A tubular arm carries a garden tool over the wearer's head, and this piece joins the arm to its hinge. From the hinge axis, the arm's axis lies 8 mm higher; the tube, 22 mm outside and 18 mm inside, begins 28 mm ahead. A strut bracket grips the tube from 29 to 104 mm ahead, and its 5 mm cross pin at 97 mm passes through this piece with up to 600 N along the arm, either way. The hinge has two flanged bushes, 12 mm outside and 8 mm deep with flanges 18 × 1 mm, in a fork 23.4 mm wide whose floor is 9.3 mm behind the axis. It carries 1,000 N. With the arm raised, a 12 mm buffer centred 17 mm ahead, its free face 14.5 mm above the axis and parallel to the arm, must be squeezed 1 mm. Bending where the tube begins is 25 N m. Used outdoors; 1,000 yearly.

The piece needs a precise bush seat and a solid core under the bracket, so it is cut from 6061-T6 bar: spigot and collar turned, the lug milled, the seat reamed, then anodised.

The spigot is 17.8 mm in diameter and runs to 106 mm ahead of the hinge, just past the bracket, so the tube can't be crushed there. At its root 25 N m gives 25,000 / 554 mm³ = 45 MPa. A 3 mm collar of the tube's own diameter stops the tube's end, and the spigot's tip has a 1 mm lead-in.

The lug is 21 mm wide. With two 1 mm flanges that leaves 0.4 mm of end play in the fork. Its eye has a 9 mm radius, which matches the flanges, leaves 3 mm of wall round the seat and clears the fork's floor by 0.3 mm.

A flat on top, 15.5 mm above the hinge axis, meets the whole face of the buffer and squeezes it 1 mm. A keel below carries the eye's load back to the collar.

The model, in OpenSCAD:

```openscad
// Boom root. Carries the hinge bushes, and fills the tube under the boom clamp, which is the strut bracket.
// The origin lies on the arm's axis, 8 mm above the hinge axis. Ahead is -x, and up is +z.

$fn = 96;
eps = 0.01;

TUBE_D = 22;
INSERT_D = 17.8;
LEAD_IN = 0.5;
SPIGOT_LEAD = 1;
BOOM_CLAMP_AT = 58;
PIN_FROM_CLAMP = 39;
PIN_D = 5;
HINGE_DROP = 8;
ROOT_W = 21;
ROOT_EYE_R = 9;
ROOT_KEEL = 12;
ROOT_COLLAR = 25;
ROOT_SHOULDER = 28;
ROOT_END = 106;
ROOF_GAP = 22.5;
BUSH_D = 12;
UPPER_BUFFER_D = 12;
UPPER_BUFFER_H = 8;
UPPER_BUFFER_AT = 17;
UPPER_BUFFER_SQUEEZE = 1;
ROOT_FLAT = ROOF_GAP - UPPER_BUFFER_H + UPPER_BUFFER_SQUEEZE - HINGE_DROP;

// (radius, x) from the lug's face to the end of the spigot.
module boom_root_profile() {
    collar = TUBE_D / 2;
    spigot = INSERT_D / 2;
    lead = SPIGOT_LEAD;
    polygon([
        [0, -ROOT_COLLAR],
        [collar, -ROOT_COLLAR],
        [collar, -ROOT_SHOULDER],
        [spigot, -ROOT_SHOULDER],
        [spigot, lead - ROOT_END],
        [spigot - lead, -ROOT_END],
        [0, -ROOT_END]
    ]);
}

// The lug from the side: a flat for the upper buffer, a slope down to the eye, and a keel back to the collar.
module boom_root_lug() {
    heel = [UPPER_BUFFER_D / 2 - UPPER_BUFFER_AT + 1, ROOT_FLAT];
    keel = [-ROOT_COLLAR, -ROOT_KEEL];
    hull() {
        translate([0, -HINGE_DROP]) circle(ROOT_EYE_R);
        polygon([keel, [-ROOT_COLLAR, ROOT_FLAT], heel]);
    }
}

// The bore for the hinge bushes, with a lead-in at each end.
module bush_bore() {
    rotate([90, 0, 0])
        cylinder(h = ROOT_W + 2, d = BUSH_D, center = true);
    for (side = [-1, 1])
        translate([0, side * ROOT_W / 2, 0])
            rotate([-90 * side, 0, 0])
                translate([0, 0, -LEAD_IN])
                    cylinder(h = LEAD_IN + eps, r1 = BUSH_D / 2, r2 = BUSH_D / 2 + LEAD_IN + eps);
}

difference() {
    union() {
        rotate([0, 90, 0])
            rotate_extrude()
                boom_root_profile();
        rotate([90, 0, 0])
            linear_extrude(ROOT_W, center = true)
                boom_root_lug();
    }
    translate([0, 0, -HINGE_DROP])
        bush_bore();
    translate([-BOOM_CLAMP_AT - PIN_FROM_CLAMP, 0, 0])
        rotate([90, 0, 0])
            cylinder(h = TUBE_D, d = PIN_D, center = true);
}
```
